The tail of a toy dinosaur wags as it walks and is put on last, without tools. Design the piece that hinges in the body, is swung by a moving link, and carries the tail. Datum: the upright hinge axis at mid-height, x toward the tail tip, z up.

- The body has half-round bearings of 5.25 mm bore in two shelves, 16 mm apart. The slots before and behind them are 7.6 mm wide.
- The link is 3 mm thick, from z = 25.7 to 28.7. Its slot, 4.5 mm wide, crosses x = -18.5 and moves that point 3.2 mm to each side.
- The tail's front face is at x = 12. Behind it, webs have openings 11.6 high and 3.8 wide; the last web ends at x = 42.
- The toy, 1.1 kg, may be lifted by its tail. A much harder pull should free the tail undamaged.

60,000 a year; indoor use.

Hinge, lever and snap all lie in one upright plane, so I draw them as a single flat plate, 3.6 mm thick, with round pins in it. The mould parts on the plate's middle plane and needs no slides. Acetal suits all three jobs: it slides in the bearings and the link, and it springs.

The hinge pin is 5 mm across. A lever reaches forward and up to a 4.2 mm pin at x = -18.5, which stands in the link's slot. A movement of 3.2 mm there swings the tail about 10 degrees each way.

Two prongs pass through the tail's webs, and a shoulder stops against its front face. Their barbs stand 0.7 mm behind the edges of the last web. The prongs are free for about 16 mm and 3 mm deep, so snapping in strains them by 1.5 x 3 x 0.7 / 16², about 1.2%. The barbs slope on both sides. I estimate 35 N to pull the tail off, against 11 N for the hanging toy; this must be tested.

CAD program (FreeCAD, mm):

```python
"""Tail plug. Pin, lever and the two barbed prongs on which the tail is plugged; a pull of about 35 N draws it off.
Drawn flat, from the brief's origin: x toward the tail tip, y up (the brief's z), z across the plate's thickness."""

import math
import FreeCAD as App
import Part
from FreeCAD import Vector


def sin(a):
    return math.sin(math.radians(a))


def cos(a):
    return math.cos(math.radians(a))


def tan(a):
    return math.tan(math.radians(a))


def polar(at, r, a):
    return (at[0] + r * cos(a), at[1] + r * sin(a))


def wire(outline, z=0.0, grow=0.0):
    """An outline is a list of corners (x, y), counterclockwise, joined by straight lines."""
    corners = [Vector(x, y, z) for x, y in outline]
    sides = [b - a for a, b in zip(corners, corners[1:] + corners[:1])]
    normals = [Vector(s.y / s.Length, -s.x / s.Length, 0) for s in sides]
    mitres = [(a + b) * (1 / (1 + a.dot(b))) for a, b in zip(normals[-1:] + normals[:-1], normals)]
    points = [p + m * grow for p, m in zip(corners, mitres)]
    return Part.makePolygon(points + points[:1])


def blade(outline, half, z=0.0):
    """A plate that is drafted both ways from its middle plane."""
    return Part.makeLoft([wire(outline, z + h, -abs(h) * tan(1.5)) for h in (-half, 0, half)], True, True)


def rod(a, b, d):
    a, b = Vector(*a), Vector(*b)
    return Part.makeCylinder(d / 2, (b - a).Length, a, b - a)


TAIL_ROOT, TAIL_RISE = (-78, 163), 1
COLLAR_RIM = (33, 35)  # half width and half height of the tail opening
TAIL = [(0, *COLLAR_RIM, 0), (72, 22, 23, 10), (108, 19.5, 20, 8), (143, 17, 17.3, 8), (178, 14.5, 14.7, 8), (213, 12.3, 12.3, 8)]
NEST, BEARING_LONG = 3, 6  # how deep a ring lies in the one before; its bearing box, ahead of the pin


def setback(chain, k):
    """How far the pin of link k stands behind the rim that it swings in."""
    _, wide, _, _ = chain[k - 1]
    return round(NEST + 0.85 * wide * sin(chain[k][3]) + 0.8 + BEARING_LONG + (k == 1))


def pivot(chain, k):
    """Where the upright pin of link k stands, in the side view."""
    s = chain[k - 1][0] - setback(chain, k)
    return polar(TAIL_ROOT, s, 180 - TAIL_RISE)


RIB = 1.5
PIN = 5
BLADE = 1.8
LINK_Z = 188.4
LINK_THICK = 3
TAIL_LEVER = 18.5
TAIL_PIN = 4.2
PLUG_WEBS, PLUG_HALF, BARB = (0, 12, 28), 5.7, 0.7


def pin_blade(gap, root, lever):
    """The outline of a pin's web, which reaches to `root` (two corners or more), and the whole pin; a lever carries a second pin up to the sway link."""
    high = gap - 0.2
    reach = gap + RIB + 1.3
    arm, top, d = lever
    tip = -arm - d / 2 - 0.4
    outline = [(0, -high), *root, (-BEARING_LONG - 3, high), (-arm + 4, top - 0.4), (tip, top - 0.4), (tip, high - 4), (-BEARING_LONG - 2, -high + 3)]
    end = min(reach, top - 1)  # the hinge pin ends at least 1 mm below the link
    return outline, [rod((0, -reach, 0), (0, end, 0), PIN), rod((-arm, top - 3, 0), (-arm, top + LINK_THICK, 0), d)]


rear, h = setback(TAIL, 1) - NEST - 1, PLUG_HALF
catch, gap = rear + PLUG_WEBS[2] + 2.15, 8  # gap: half the height between the shelves that carry the link
prong = [(rear - 0.15, gap - 0.2), (rear - 0.15, h), (catch - 0.1, h), (catch + 0.55, h + BARB + 0.1), (catch + 1.2, h + BARB + 0.1), (catch + 4.5, h - 0.8), (catch + 4.5, h - 2.6), (rear + PLUG_WEBS[1] + 3, h - 3.2)]
outline, pins = pin_blade(gap, [(x, -y) for x, y in prong] + prong[::-1], (TAIL_LEVER, LINK_Z - pivot(TAIL, 1)[1], TAIL_PIN))
plug = blade(outline, BLADE + 0.01).multiFuse(pins).removeSplitter()

result = plug
Part.show(result)
```
